In a walking robot's hip, one servo hangs on its side below the bracket of the joint above. This part connects them, and one version must serve both legs.

Datum: the servo's output axis at mid-height; x toward its short end, y toward the bracket above, z along the axis. Millimetres.

- Servo: x from -30 to 10, y ±10, faces at z ±20.25. The output face has a 13 boss, a pilot hole for a 2 mm screw at (-20, 7) and an M2 thread at (-7.3, 7.3). The other face has pilot holes at (-12.7, 7.3) and (-27.3, 7.3), and an M2 thread at (7.3, 7.3). Each of these holes has a twin at the same x and negative y; in the other leg the servo is turned over about x, and the twins lie uppermost.
- Discs of 20 turn 2.5 off both faces; screw tips under them come to 2.15.
- Bracket above: flat face at y 15, four M3 clearance holes on a 14 circle at 45°, centred on x -10. Nuts and screw ends stand 3 below the sheet.
- Stall torque 1.27 N·m; 1,000 a year.

The servo is held by its long side, so a shallow tray with two lips suits it. It is laser-cut from 1.5 mm 5052-H32 and bent, since 1,000 a year does not justify a die.

The tray is as long as the case, 40 mm, so the screws can spread; on the idler face the outer two stand 34.6 mm apart. Its floor leaves 3.5 mm above the case for the 3 mm of nut and screw end.

Each lip reaches down to y 4.5 and is cut to a 6.55 mm radius round the axis. On the output side that edge seats on the servo's 13 mm boss and helps to locate it.

Two screws lie under the turning discs. A pan head would stand over 3 mm off the case, where 2.5 is free, so those holes are countersunk, and drilled last. Both lips have every hole, so for the other leg the tray stays the same way round and the servo is turned over in it.

The model, in FreeCAD:

```python
"""Hip cradle. A shallow tray over the servo's side; alike at both ends, so that it serves either leg."""

import math
import FreeCAD as App
import Part
from FreeCAD import Vector

SHEET = 1.5
M3_CLEAR = 3.2
PILOT_CLEAR = 2.2
FIT_PLAY = 0.15  # on each side between a bracket and the case or horns that it straddles: what one bend may be off
COUNTERSINK = 3.9  # 90 degrees; a screw under a horn's rim has a sunk head for a pan head, so that the horn and its screws' tips pass over it
SERVO_L = 40
SERVO_H = 40.5
SERVO_NOSE = 10  # axis to the near end
SERVO_TAIL = SERVO_L - SERVO_NOSE
FACE = SERVO_H / 2
BOSS_D = 13
PATTERN, RING, CORNER = 20, 7, 7.3  # pilot holes lie round a point 20 behind the axis
RING_HOLES = [(-PATTERN, RING), (-PATTERN, -RING), (-PATTERN - RING, 0)]  # output face
CORNER_HOLES = [(-PATTERN + a * CORNER, b * CORNER) for b in (1, -1) for a in (1, -1)]  # idler face
NOSE_HOLES = [(CORNER, CORNER), (CORNER, -CORNER)]  # idler face, M2
BOSS_HOLES = [(-CORNER, CORNER), (-CORNER, -CORNER)]  # output face, M2
BOLT = RING * math.sqrt(0.5)  # the link bolts stand at 45 degrees on the horn's circle
BOLT_HOLES = [(a * BOLT, b * BOLT) for a in (1, -1) for b in (1, -1)]
WEB_SPARES = [(a * BOLT, b * 14.5) for a in (1, -1) for b in (1, -1)]
CRADLE_HALF = FACE + FIT_PLAY + SHEET
CRADLE_WINDOW = 8
HIP_CRADLE_TOP, HIP_CRADLE_LIP = 15, 10.5
BOSS_SEAT = BOSS_D / 2 + 0.05  # the hip cradle's lip stands on the servo's boss
LIP_SINKS = [((x, y, s * CRADLE_HALF), (0, 0, -s)) for x, y in (BOSS_HOLES[0], NOSE_HOLES[0]) for s in (1, -1)]  # mouth, direction

lip = HIP_CRADLE_TOP - HIP_CRADLE_LIP


def block(top, half, radius):
    """A block from the lip's edge up to top, with its two long top edges rounded."""
    box = Part.makeBox(SERVO_L, top - lip, 2 * half, Vector(-SERVO_TAIL, lip, -half))
    bends = [e for e in box.Edges if e.CenterOfMass.y > top - 0.01 and abs(e.CenterOfMass.z) > half - 0.01]
    return box.makeFillet(radius, bends)


outside = block(HIP_CRADLE_TOP, CRADLE_HALF, 2 * SHEET)
inside = block(HIP_CRADLE_TOP - SHEET, CRADLE_HALF - SHEET, SHEET)
cradle = outside.cut(inside).removeSplitter().Solids[0]

lip_corners = [e for e in cradle.Edges if e.CenterOfMass.y < lip + 0.01 and abs(e.Length - SHEET) < 0.01]
cradle = cradle.makeFillet(2, lip_corners)

bottom = -CRADLE_HALF
cuts = [Part.makeCylinder(BOSS_SEAT, 2 * CRADLE_HALF, Vector(0, 0, bottom))]
for x, y in [RING_HOLES[0]] + CORNER_HOLES[:2]:
    cuts.append(Part.makeCylinder(PILOT_CLEAR / 2, 2 * CRADLE_HALF, Vector(x, y, bottom)))

for mouth, inward in LIP_SINKS:
    hole = Part.makeCylinder(PILOT_CLEAR / 2, SHEET, Vector(*mouth), Vector(*inward))
    sink = Part.makeCone(COUNTERSINK / 2, 0, COUNTERSINK / 2, Vector(*mouth), Vector(*inward))
    cuts.append(hole.fuse(sink))

web_holes = [(0, 0, CRADLE_WINDOW / 2)]
web_holes += [(x, z, M3_CLEAR / 2) for x, z in BOLT_HOLES]
web_holes += [(x, z, PILOT_CLEAR / 2) for x, z in WEB_SPARES]
for x, z, radius in web_holes:
    start = Vector(SERVO_NOSE - SERVO_L / 2 + x, HIP_CRADLE_TOP, z)
    cuts.append(Part.makeCylinder(radius, SHEET, start, Vector(0, -1, 0)))

result = cradle.cut(cuts).removeSplitter()
Part.show(result)
```
